Each of a machine's two ball screws is held endways at its motor end. This part carries the bearings there. Distances run along the screw from its shoulder, positive toward the nut.

- Two 6001 bearings (12 × 28 × 8 mm) sit side by side from −16 to 0. The 16 mm screw starts at 0.
- The mounting plate is 8 mm thick, from −4 to +4, with a 34.3 mm hole. It has four M4 threads on a 43 mm circle.
- A cap with the same hole pattern closes the motor's side at −16 and holds the outer rings.
- Motor standoffs leave a free circle of 57 mm.
- Thrust is up to 1,200 N either way.
- Dry and greased, behind covers.
- 300 a year.

The bearings need a true bore and a square shoulder, so one turned piece carries both, its bore and pilot on one axis. Aluminium 6061-T6 cuts quickly and is strong enough here.

The 28 mm bore is 15.7 mm deep for the two bearings and ends at a lip 4 mm thick. The lip's 22 mm hole clears the 16 mm screw but catches the outer ring. Under 1,200 N it is sheared over π × 28 × 4 = 352 mm², or 3.4 MPa. Thrust the other way goes into the cap.

Each 6001 may be up to 0.12 mm under its 8 mm width, so in a bore 16 mm deep the pair could slide by up to 0.24 mm when the thrust reverses. The flange's motor side therefore lies at −15.7, and the bore's depth is held to +0/−0.05 mm. The rings stand 0.06 to 0.35 mm proud for the cap to press on. The pull of the cap's screws then goes through the lip too: 10 kN from all four adds 28 MPa, far below the 160 MPa or so at which 6061-T6 yields in shear.

A 34 mm pilot fills the plate's thickness and leaves a 3 mm wall round the bearing. The flange is 52 mm across and 11.7 mm thick, inside the standoffs. Its four 4.5 mm holes let long M4 screws clamp cap, housing and plate together.

CAD program (build123d, mm):

```python
"""Support housing. Holds the two fixed bearings of a ball screw; z = 0 is the screw's shoulder."""

import math
from build123d import *

Z = Vector(0, 0, 1)
CLEARANCE = {3: 3.4, 4: 4.5, 5: 5.5, 6: 6.6, 8: 9, 10: 11}  # ISO 273, medium
PLATE = 8
SUPPORT_PILOT = 34
SUPPORT_D = 52
SUPPORT_PCD = 43
BORE_DEEP = 15.7  # +0/-0.05; two 6001 are 15.76 to 16 wide, so the cap presses on their outer rings


def place(at, up=Z, across=None):
    """A frame at a point, its z along up."""
    return Location(Plane(origin=Vector(at), x_dir=across, z_dir=Vector(up)))


def ring(pcd, count=4, start=45):
    return [(pcd / 2 * math.cos(math.radians(start + 360 / count * k)), pcd / 2 * math.sin(math.radians(start + 360 / count * k))) for k in range(count)]


def at_z(z, points):
    return [(*p[:2], z, *p[2:]) for p in points]


def outline(corners):
    """A polygon in the open sketch; a third number rounds that corner."""
    face = Face(Wire.make_polygon([c[:2] for c in corners]))
    for corner in corners:
        if len(corner) > 2:
            face = face.fillet_2d(corner[2], [face.vertices().sort_by_distance((*corner[:2], 0))[0]])
    add(face)


def rod(spots, way, d, length, mode=Mode.ADD):
    """A cylinder from each spot along way."""
    with Locations(*[place(s, way) for s in spots]):
        Cylinder(d / 2, length, align=(Align.CENTER, Align.CENTER, Align.MIN), mode=mode)


def drill_point(spots, way, d):
    """The cone that a drill's 118 degree point leaves."""
    with Locations(*[place(s, way) for s in spots]):
        Cone(d / 2, 0, d / 2 / math.tan(math.radians(59)), align=(Align.CENTER, Align.CENTER, Align.MIN), mode=Mode.SUBTRACT)


def drill(spots, way, d, depth, point=False):
    """A hole from each spot along way; point: blind, with the drill's point."""
    rod(spots, way, d, depth, Mode.SUBTRACT)
    if point:
        drill_point([Vector(s) + way * depth for s in spots], way, d)


def turn(*corners):
    """Revolves a half section about z. A corner is (diameter, z) or (diameter, z, chamfer)."""
    ring_ = [Vector(c[0] / 2, c[1]) for c in corners]
    points = []
    for k, corner in enumerate(corners):
        here, sides = ring_[k], (ring_[k - 1], ring_[(k + 1) % len(ring_)])
        points += [here + (side - here).normalized() * corner[2] for side in sides] if len(corner) > 2 else [here]
    with BuildSketch(Plane.XZ) as section:
        outline([(p.X, p.Y) for p in points])
    revolve(section.sketch, axis=Axis.Z)


with BuildPart() as housing:
    turn((22, PLATE / 2, 0.3), (SUPPORT_PILOT, PLATE / 2, 0.8), (SUPPORT_PILOT, -PLATE / 2), (SUPPORT_D, -PLATE / 2, 0.5), (SUPPORT_D, -BORE_DEEP, 0.5), (28, -BORE_DEEP, 0.5), (28, 0), (22, 0))
    drill(at_z(-16, ring(SUPPORT_PCD, 4, 0)), Z, CLEARANCE[4], 16)

result = housing.part
```
